A robot's hollow head needs an inner support on its neck post. One each, 300 a year.

Datum: the head's centre, X forward, Y left, Z up. The post is 20 mm wide. Its rear face is at x = -16, with a T-slot for M5 screws, to be used at z = 0 and -30. The head's shells have an inner radius of 171. Their fittings bear on the support at y = ±122, z = -34. One M4 screw passes through at each place from behind. The front fittings also have a 4.2 mm peg each, at y = ±110.4, z = -30.8, which keeps them from turning.

The ears bolt on sideways, on the Y axis: each needs a face at y = ±160 and an M4 thread there. The ears reach out to y = ±198, and the worst load is somebody pushing one forward or back with 75 N. Dry inside.

All the fixings lie on one upright plane behind the post, except the two ear faces. So this is a flat plate with both ends bent forward 90 degrees: 4 mm aluminium 5052, which bends well, laser cut.

The plate is 266 mm wide and 60 high in the middle, enough for the post's two screws and the shell screws at ±122. Beyond that it narrows to 30 mm and runs out to the ears. Its outermost corners stay about 161 mm from the head's centre, 10 inside the shells. Each ear has a pressed-in M4 nut, since 4 mm of aluminium is a thin thread for a screw that may be undone.

A push of 75 N on an ear bends the plate at the post's edge: 75 x 188 = 14,100 N mm on a section of 60 x 4² / 6 = 160 mm3, or 88 MPa. The alloy yields at about twice that.

The model, in FreeCAD:

```python
"""Head bracket, drawn as seen from behind: X to the right, Y up, Z backward.

The origin lies on the post's rear face, 16 behind the head's centre. The constants are in the robot's coordinates, where the head's centre is at (-90, 0, 1325).
"""

import math
import FreeCAD as App
import Part
from FreeCAD import Vector

SIDES = (1, -1)  # left, right
CLEAR = {3: 3.4, 4: 4.5, 5: 5.5, 6: 6.6}  # ISO 273 clearance holes
CLINCH = {4: 5.4, 6: 8.7}  # holes for self-clinching nuts
HEAD_WELL = (122, 1291)  # the screws of the head's shells (y, z)
HEAD_X, HEAD_Z = -90, 1325
PLATE = 4
PROFILE = 20
NECK_X = -86
NECK_SCREWS = (1295, 1325)
EAR_FOOT = 160
BOSS_PEG = -12
BOSS_PEG_D = 4.5


def holes(points, d):
    """Round holes through the plate."""
    return [Part.makeCylinder(d / 2, PLATE + 2, Vector(x, y, -1)) for x, y in points]


def pair(y, z):
    return [(side * y, z) for side in SIDES]


def bent_block(half, bottom, top, radius):
    """A block as wide as the ears, with its two upper edges rounded."""
    block = Part.makeBox(2 * half, 30, top - bottom, Vector(-half, -15, bottom))
    edges = [
        e for e in block.Edges
        if abs(e.CenterOfMass.z - top) < 1e-4 and abs(abs(e.CenterOfMass.x) - half) < 1e-4
    ]
    return block.makeFillet(radius, edges)


ear = NECK_X - PROFILE - HEAD_X  # height of the ears' nuts
ear_end = ear - 11

# strip with both ears bent down
outer = bent_block(EAR_FOOT, ear_end, PLATE, 2 * PLATE)
inner = bent_block(EAR_FOOT - PLATE, ear_end - 5, 0, PLATE)
strip = outer.cut(inner)
corners = [
    e for e in strip.Edges
    if abs(e.CenterOfMass.z - ear_end) < 1e-4 and abs(abs(e.CenterOfMass.y) - 15) < 1e-4
]
strip = strip.makeFillet(4, corners)

# plate behind the head
half = HEAD_WELL[0] + 11
low = HEAD_WELL[1] - 11 - HEAD_Z
plate = Part.makeBox(2 * half, 15 - low, PLATE, Vector(-half, low, 0))
corners = [
    e for e in plate.Edges
    if abs(e.CenterOfMass.y - low) < 1e-4 and abs(e.CenterOfMass.z - PLATE / 2) < 1e-4
    and abs(abs(e.CenterOfMass.x) - half) < 1e-4
]
plate = plate.makeFillet(5, corners)
piece = strip.fuse(plate).removeSplitter()

# the pegs lie on the lines from the screws to the head's centre
well_y, well_z = HEAD_WELL[0], HEAD_WELL[1] - HEAD_Z
inward = 1 + BOSS_PEG / math.hypot(well_y, well_z)

cutters = holes(pair(well_y, well_z), CLEAR[4])
cutters += holes([(0, z - HEAD_Z) for z in NECK_SCREWS], CLEAR[5])
cutters += holes(pair(well_y * inward, well_z * inward), BOSS_PEG_D)
cutters.append(Part.makeCylinder(CLINCH[4] / 2, 2 * EAR_FOOT + 2, Vector(-EAR_FOOT - 1, 0, ear), Vector(1, 0, 0)))

result = piece.cut(cutters)
Part.show(result)
```
